The bow and stern of a brick-built vehicle are each faced with two courses of sloping bricks, one above the other. Each brick covers 3 x 2 studs at 8 mm pitch and is 9.6 mm high. There are always two studs beneath its low edge, and there may be studs under the rest; they are 4.8 mm across and 1.7 mm high. At its high end it offers one row of two such studs. The next course starts on that row, 16 mm further back, and the two faces should read as one ramp. Bricks stand side by side with no visible gap. Part of a 50 N hand load on the roof reaches the top studs. Yearly need: 240,000, twelve to a vehicle.

The next course steps back 16 mm for a rise of 9.6 mm, which sets the face. It starts from an upright lip 1.6 mm high and climbs the other 8 mm over 16 mm, at 26.6 degrees, so the upper brick's lip stands where the lower face ends. The lip's edge is rounded by 0.6 mm.

Both side faces stand upright, 15.8 mm apart all the way up, which keeps the joint between neighbours at the 0.2 mm usual between such bricks. Sides that lean in by 0.6 degrees, as the back does, would open it to 0.4 mm at the top, where it shows. ABS shrinks away from the mould there, so sides this low still come out.

It is moulded in ABS, which keeps its grip on the studs. The inside follows the face 1.1 mm below it, which keeps the wall even. Under the low edge this leaves too little height for a stud, so two round pockets 1.75 mm deep are sunk there. They leave about 0.59 mm of plastic, measured square to the face, over the stud's front edge, the thinnest place in the piece.

Two tubes underneath grip the studs from within. The piece is filled through a well in one top stud, so the visible face has no gate mark; it gets a fine spark-eroded grain.

The part in CadQuery (millimetres):

```python
"""Slope. The sloping face has a fine spark-eroded grain."""

import math
import cadquery as cq

PITCH = 8
PLATE = 3.2
BRICK = 3 * PLATE
GAP = 0.1  # every piece stands this far inside its grid lines
UNIT = PITCH - 2 * GAP
STUD_D = 4.8
STUD_H = 1.7
STUD_LEAD = 0.2
DIMPLE_D = 2.8  # cores each stud from below
GATE_WELL_D, GATE_WELL_H = 2, 0.5  # in the top of one stud: keeps the gate's stub clear of the piece above
GRIP = 0.02  # interference of the studs, about 3 N a stud; brick moulds hold these faces to 0.01
TOP = 1.1
SEAT = PLATE - TOP  # depth of the undrafted stud seat
WALL = (UNIT - STUD_D + GRIP) / 2
BRICK_WALL, STUD_RIB = 1.2, 1  # a tall piece has thinner walls, and grips each stud by a rib
TUBE_D = PITCH * math.sqrt(2) - STUD_D + GRIP
TUBE_BORE = 4.7
DRAFT = 0.6
LEAN = math.tan(math.radians(DRAFT))
SLOPE_LIP = 1.6
SLOPE_RUN = 2 * PITCH
SLOPE_BLEND = 0.6


def gripper(outer, bore, height):
    """Tube under a brick: straight where the studs grip it, drafted above."""
    lean = (height - SEAT) * LEAN
    return (
        cq.Workplane("XZ")
        .polyline([
            (bore / 2, 0),
            (outer / 2, 0),
            (outer / 2, SEAT),
            (outer / 2 + lean, height),
            (bore / 2 - 2 * height * LEAN, height),
        ])
        .close()
        .revolve(360, (0, 0), (0, 1))
    )


def hollow(nx, ny, depth):
    """The room under a brick, with its tubes left standing."""
    outline = (
        cq.Sketch()
        .rect(nx * PITCH - 2 * (GAP + BRICK_WALL), ny * PITCH - 2 * (GAP + BRICK_WALL))
        .rarray(PITCH, ny * PITCH - 2 * GAP, nx, 2)
        .rect(STUD_RIB, 2 * WALL, mode="s")
        .reset()
        .rarray(nx * PITCH - 2 * GAP, PITCH, 2, ny)
        .rect(2 * WALL, STUD_RIB, mode="s")
        .reset()
    )
    seat = cq.Workplane("XY").placeSketch(outline).extrude(SEAT)
    upper = cq.Workplane("XY", origin=(0, 0, SEAT)).placeSketch(outline).extrude(depth - SEAT, taper=DRAFT)
    tube = gripper(TUBE_D, TUBE_BORE, depth).val()
    tubes = (
        cq.Workplane("XY")
        .rarray(PITCH, PITCH, nx - 1, ny - 1)
        .eachpoint(lambda loc: tube.moved(loc), True)
    )
    return seat.union(upper).cut(tubes)


def blank(nx, ny, height):
    return cq.Workplane("XY").rect(nx * PITCH - 2 * GAP, ny * PITCH - 2 * GAP).extrude(height, taper=DRAFT)


def gate_well(piece, x, y, height):
    """Sinks the top of a stud round the gate; its dimple is shallower by as much."""
    top = height + STUD_H
    plug = cq.Workplane("XY", origin=(x, y, top)).circle(DIMPLE_D / 2).extrude(-(TOP + GATE_WELL_H))
    well = cq.Solid.makeCone(
        GATE_WELL_D / 2 - 0.1, GATE_WELL_D / 2, GATE_WELL_H, pnt=cq.Vector(x, y, top - GATE_WELL_H)
    )
    return piece.union(plug).cut(cq.Workplane(obj=well))


def ramp(drop):
    """Side view of what lies under the face of a slope, lowered by drop."""
    nose = -1.5 * PITCH
    return (
        cq.Workplane("XZ")
        .polyline([
            (nose, 0),
            (-nose, 0),
            (-nose, BRICK - drop),
            (nose + SLOPE_RUN, BRICK - drop),
            (nose, SLOPE_LIP - drop),
        ])
        .close()
    )


row = [(PITCH, -PITCH / 2), (PITCH, PITCH / 2)]
room = hollow(3, 2, BRICK - TOP).intersect(ramp(TOP).extrude(PITCH, both=True))

# room for the studs under the lip
lip_room = (
    cq.Workplane("XY")
    .pushPoints([(-PITCH, y) for _, y in row])
    .circle((STUD_D - GRIP) / 2 - 0.01)
    .extrude(STUD_H + 0.05)
)
studs = (
    cq.Workplane("XY", origin=(0, 0, BRICK))
    .pushPoints(row)
    .circle(STUD_D / 2)
    .extrude(STUD_H)
    .faces(">Z")
    .edges()
    .chamfer(STUD_LEAD)
)

slope = (
    blank(3, 3, BRICK)  # a stud too wide, so that the next cut leaves the sides upright
    .intersect(ramp(0).extrude(PITCH - GAP, both=True))
    .edges("|Y")
    .edges(">>Z[1]")
    .fillet(SLOPE_BLEND)
    .cut(room)
    .cut(lip_room)
    .union(studs)
)
for x, y in row:
    dimple = cq.Solid.makeCone(DIMPLE_D / 2, DIMPLE_D / 2 - 0.2, STUD_H, pnt=cq.Vector(x, y, BRICK - TOP))
    slope = slope.cut(cq.Workplane(obj=dimple))

result = gate_well(slope, *row[0], BRICK)
```
